This is the slim outer part of a boom link. It joins a pair of tapering side plates to the pivot of a tool head. Distances run back from the head's pivot axis.

- Side plates: inner faces 60 mm apart, ending 605 mm from the pivot. They may overlap the part from there toward the boom's knee.
- Pivot plates: inner faces also 60 mm apart, reaching back 132 mm from the pivot. They hold a boss of 46 mm diameter on the axis.
- Two 10 mm hoses and a 14 mm cable must pass out of sight from the side plates to the pivot, and come out under the boss.
- Load at the pivot: 1.23 kN down and a bending moment of 1.4 kN m. With one arm stretched sideways, add 0.5 kN m of twist.
- Its weight counts, as the boom lifts it.
- Indoor use; 3 a year.

Bending, twist and hidden hoses together ask for a closed hollow section. The gap fixes the width at 60 mm, and a standard 60 x 60 x 5 mm box in S355 fills it.

The worst place is where the side plates end: 1.23 kN x 605 mm + 1.4 kN m = 2.1 kN m. With its rounded corners the section has about 17,500 mm³, so it sees some 120 MPa. Twist adds 0.5 kN m / (2 x 55² x 5) = 17 MPa of shear. The 50 mm bore takes all three lines.

The bar runs 120 mm in between the side plates, for long weld seams. At the other end it stops 50 mm short of the pivot, which leaves 27 mm in front of the boss for the lines to come out. That makes 605 - 50 + 120 = 675 mm. Two saw cuts make it, with no holes, and it is painted with its link.

CAD program (FreeCAD, mm):

```python
"""Tall bar. X runs along its middle toward the head's pivot; x = 0 is the end between the side plates, 725 mm back from the pivot's axis."""

import FreeCAD as App
import Part
from FreeCAD import Vector

TALL_PIVOT = (1645, 255)
TALL_TAPER = 1040
BAR = 60
BAR_WALL = 5
BAR_LAP = 120
BAR_STOP = 50


def rounded_bar(depth, width, radius):
    """A solid bar from start to end, centred on X, with its long edges rounded."""
    box = Part.makeBox(end - start, depth, width, Vector(start, -depth / 2, -width / 2))
    long_edges = [e for e in box.Edges if abs(e.Vertexes[0].X - e.Vertexes[1].X) > 1]
    return box.makeFillet(radius, long_edges)


TALL_BAR_L = TALL_PIVOT[0] - BAR_STOP - TALL_TAPER + BAR_LAP
depth = BAR
width = BAR
wall = BAR_WALL
start = 0
end = TALL_BAR_L

outside = rounded_bar(depth, width, 1.5 * wall)
inside = rounded_bar(depth - 2 * wall, width - 2 * wall, 0.5 * wall)

result = outside.cut(inside)
Part.show(result)
```
